A round floor robot of 2.15 kg drives at 0.3 m/s and feels obstacles with a floating front wall. Design that wall. Heights are from the floor, radii from the robot's centre, angles from straight ahead.

- Continue the shell's wall: radius 162.5 at height 24, leaning in 1.5°, top at 80.
- Move 4 mm rearward, and in a slanting hit swing 1.1° about the strip's front peg on the far side (radius 145.8, 20° from ahead). The shell's ends stand at y −2 (radius 149) to +1.7 (radius 162.5), rear positive.
- Run between the shell's ledge (top at 76, out to radius 150) and the top plate (underside at 78, radius 149). Behind the rim the shell's deck reaches radius 141.6; behind the window the sensors' shades, at 0, ±36 and ±75.4°, reach radius 155.4, at height 28 to 58. Below height 33 the middle shade is cut back to radius 150.5, to let the strip's middle screw boss through.
- Join a lower strip at height 24.4; its seven 2.5 mm holes lie on radius 157.3 at 0, ±29, ±57.5 and ±85.5°.
- Hold a dark window 28.6 high, centred at 51.5, spanning ±79° plus round ends: rim 1.1 thick, middle 22.8 high and 2 thick.
- Two levers press on the inside at height 30 to 32.4 with 1.4 N each.
- Chassis noses at height 26 to 28 end the travel; the middle one reaches radius 150.9.
- 100,000 a year.

A hit brings ½ × 2.15 × 0.3² = 0.1 J, and the wall must stay smooth inside for the levers. I choose injection-moulded ABS with a 2.2 mm wall.

The rim turns inward at the top and runs 1.3 to 1.4 mm thick between ledge and top plate, with 0.4 mm above it. Its underside falls slightly outward, so the room below is 0.3 mm at the inner edge, 0.18 mm over the ledge's edge and 0.05 mm there with the wall pushed in. It may ride on the ledge, and the room above allows that. Its ends stop at least 4.6 mm short of the shell, so the 4 mm stroke stays free. At its end the rim is still 0.4 mm off the shell's deck, and the window at least 0.2 mm off the shades. The full swing is tighter: it carries the near end 3.8 mm rearward and 2.5 mm inward along the shell's slanting end, and leaves 0.35 mm at the rim's inner corner. With ends 0.3 mm longer it would leave under 0.1 mm there, and mouldings of this size vary by more.

Seven bosses, 5 mm wide, take the strip's screws. Their inner faces lie at radius 154.9, so the middle one meets its nose after 4 mm and the hit passes into the chassis rather than the levers.

The window's rim is glued into a rebate half the wall deep, and its middle fills the opening, with 0.1 mm to spare round the edge. The rim is hollowed from below, because a solid lip there would be about 4 mm thick and would sink. A hollow that stopped beside the bosses would leave 8 mm solid over each of the five inner ones and about 12 mm at each end, which would sink too. So it runs on through these places, with a 1.2 mm rib over each boss and a wall of about 2 mm at each end. A band at the foot stands 1.6 mm proud and meets furniture first. Solid with the wall behind it, it would be 2.2 + 1.6 = 3.8 mm thick and would sink as the lip would. So it is cored from below: pockets from radius 161.5 to 162.8, with 0.7 mm ribs about every 12 mm, one of them behind each of the five inner bosses, thin enough not to sink the skin in front of them. The pockets' roof slopes with the band's top, from height 32 outside to 33.2 inside, because a flat one at 32 would leave about 3 mm solid above it. That leaves 1.2 to 1.5 mm on each side, keeps the inside smooth for the levers, and the strip hides the pockets.

The part in CadQuery (millimetres):

```python
"""Bumper."""

from math import cos, radians, sin, tan
import cadquery as cq

RIB_DRAFT = 0.6
PILOT_S = 1.7
BOSS_S = 4.8
R_BODY = 162.5
Z_TOP = 80
Z_SKIRT = 24
LEAN, SKIN = 1.5, 2.2
Z_DECK = 76
Z_GROOVE, R_GROOVE, R_LIP = 77.6, 154.6, 158.7
BUMPER_END = ((149, -6.8), (R_BODY, -4))  # clears the shell's end in a full swing
Z_BUMPER = 24.4
R_BUMPER_IN = 146
BAND_R, BAND_TOP, BAND_END, BAND_SLANT = 164, 35, -17, 18
WINDOW_Z, WINDOW_HIGH, WINDOW_ARC = 51.5, 28.6, 79
R_STRIP_SCREW, STRIP_BEARINGS = 157.3, (-85.5, -57.5, -29, 0, 29, 57.5, 85.5)


def polar(r, angle):
    return r * cos(radians(angle)), r * sin(radians(angle))


def ahead(r, bearing):
    """A point at radius r, so many degrees to the left of straight ahead."""
    return polar(r, bearing - 90)


def spun(*profile, start=0, arc=360):
    """A profile of (radius, z) revolved about the upright axis."""
    solid = cq.Workplane("XZ").polyline(profile).close().revolve(arc, (0, 0, 0), (0, 1, 0))
    return solid.rotate((0, 0, 0), (0, 0, 1), start)


def round_rim(body, r, fillet):
    """Fillets the circular edge of radius r."""
    return body.edges("%CIRCLE").filter(lambda e: abs(e.radius() - r) < 0.01).fillet(fillet)


def wall_r(z, inset=0):
    """Radius of the side wall, which leans in toward the top."""
    return R_BODY - (z - Z_SKIRT) * tan(radians(LEAN)) - inset


def on_line(line, x):
    (x0, y0), (x1, y1) = line
    return x, y0 + (y1 - y0) * (x - x0) / (x1 - x0)


def band_room(end):
    """The space ahead of y = end, which slants forward toward the top."""
    return (
        cq.Workplane("XY", origin=(0, (end - 200) / 2, Z_BUMPER))
        .rect(400, end + 200)
        .extrude(BAND_TOP + 1 - Z_BUMPER, taper=BAND_SLANT)
    )


def window_band(half, outer, inner, bevel):
    """The window's round-ended band between two depths into the wall; its edge leans in by the bevel."""
    r = wall_r(WINDOW_Z)
    z0, z1 = WINDOW_Z - half, WINDOW_Z + half
    band = spun(
        (r - outer, z0), (r - inner, z0 + bevel), (r - inner, z1 - bevel), (r - outer, z1),
        start=-90 - WINDOW_ARC, arc=2 * WINDOW_ARC,
    )
    end = (
        cq.Workplane("XZ", origin=(0, 0, WINDOW_Z))
        .polyline([(r - outer, 0), (r - inner, 0), (r - inner, half - bevel), (r - outer, half)])
        .close()
        .revolve(180, (0, 0, 0), (1, 0, 0))
        .rotate((0, 0, 0), (0, 0, 1), -90 - WINDOW_ARC)
    )
    return band.union(end).union(end.mirror("YZ"))


def wall_layer(outer, inner):
    z0, z1 = WINDOW_Z - 16, WINDOW_Z + 16
    return spun((wall_r(z0, outer), z0), (wall_r(z1, outer), z1), (wall_r(z1, inner), z1), (wall_r(z0, inner), z0))


def window_seat(grow, proud, deep):
    """The window's room: a thin rim in a rebate, and a thick middle in the opening."""
    rim = window_band(WINDOW_HIGH / 2 + 0.4 + grow, -2, 4, 1.2).intersect(wall_layer(-proud, SKIN / 2))
    middle = window_band(WINDOW_HIGH / 2 - 2.3 + grow, -2, 4, 1.2).intersect(wall_layer(0.5, deep))
    return rim.union(middle)


STRIP_SCREWS = [ahead(R_STRIP_SCREW, b) for b in STRIP_BEARINGS]
RIM_RIBS = (-87.6, *STRIP_BEARINGS, 87.6)  # the outer two are the walls at the rim's ends

# screw bosses
boss_in, boss_out = R_STRIP_SCREW - BOSS_S / 2 - 0.1, R_BODY + 1
boss = (
    cq.Workplane("XY", origin=(0, -(boss_in + boss_out) / 2, Z_BUMPER + 10))
    .placeSketch(cq.Sketch().rect(BOSS_S + 0.2, boss_out - boss_in).vertices().fillet(BOSS_S / 2))
    .extrude(-10, taper=RIB_DRAFT)
)
boss = boss.intersect(
    spun((150, Z_BUMPER), (R_BODY - 1.5, Z_BUMPER), (R_BODY - 1.5, Z_BUMPER + 8.4), (150, Z_BUMPER + 6.4))
)

# wall and rim, which is hollow but for a thin rib over each boss and a wall at each end
body = spun(
    (wall_r(Z_BUMPER), Z_BUMPER),
    (wall_r(Z_TOP), Z_TOP),
    (R_LIP, Z_TOP),
    (R_GROOVE, Z_GROOVE),
    (R_BUMPER_IN, Z_GROOVE),
    (R_BUMPER_IN, Z_DECK + 0.3),
    (wall_r(Z_DECK, SKIN), Z_DECK - 0.1),
    (wall_r(Z_BUMPER, SKIN), Z_BUMPER),
)
body = round_rim(body, wall_r(Z_TOP), 0.8)
body = round_rim(body, R_LIP, 1.5)
body = round_rim(body, R_GROOVE, 6)
for b in STRIP_BEARINGS:
    body = body.union(boss.rotate((0, 0, 0), (0, 0, 1), b))
for a, b in zip(RIM_RIBS, RIM_RIBS[1:]):
    body = body.cut(
        spun(
            (R_GROOVE + 0.8, Z_DECK - 1),
            (R_GROOVE + 1, Z_DECK + 0.3),
            (R_LIP - 1, Z_GROOVE + 0.2),
            (wall_r(Z_GROOVE, SKIN + 0.3), Z_GROOVE + 0.2),
            (wall_r(Z_DECK, SKIN + 0.2), Z_DECK - 1),
            start=a - 89.78, arc=b - a - 0.44,
        )
    )
half_plan = (
    cq.Workplane("XY", origin=(0, 0, Z_TOP + 1))
    .polyline([(-20, -260), (260, -260), on_line(BUMPER_END, 260), on_line(BUMPER_END, -20)])
    .close()
    .extrude(Z_SKIRT - Z_TOP - 2, taper=RIB_DRAFT)
)
body = body.intersect(half_plan.union(half_plan.mirror("YZ")))

# rubbing band, with slanting ends
band = spun(
    (R_BODY - 1, Z_BUMPER), (BAND_R + 0.1, Z_BUMPER), (BAND_R - 0.1, BAND_TOP - 1.8), (R_BODY - 1, BAND_TOP + 0.6)
)
band = round_rim(band, BAND_R - 0.1, 1.5)
body = body.union(band.intersect(band_room(BAND_END)))

# it is cored from below, and thin ribs tie its skin to the wall
core = spun(
    (R_BODY - 1, Z_BUMPER), (R_BODY + 0.3, Z_BUMPER), (R_BODY + 0.2, BAND_TOP - 3), (R_BODY - 0.9, BAND_TOP - 1.8)
)
body = body.cut(core.intersect(band_room(BAND_END - 1.5)))
ribs = (
    cq.Workplane("XY", origin=(0, 0, BAND_TOP - 1.6))
    .polarArray(R_BODY - 0.35, -90 - 19 * 4.125, 4.125, 39, fill=False)
    .rect(1.7, 0.8)
    .extrude(Z_BUMPER - BAND_TOP + 1.6, taper=RIB_DRAFT)
)
body = body.union(ribs)

body = body.cut(window_seat(0.1, 1, SKIN + 0.5))

# cored holes for thread-forming screws
pilots = (
    cq.Workplane("XY", origin=(0, 0, Z_BUMPER))
    .pushPoints(STRIP_SCREWS)
    .circle((PILOT_S + 0.05) / 2)
    .extrude(6.2, taper=RIB_DRAFT)
)
result = body.cut(pilots)
```
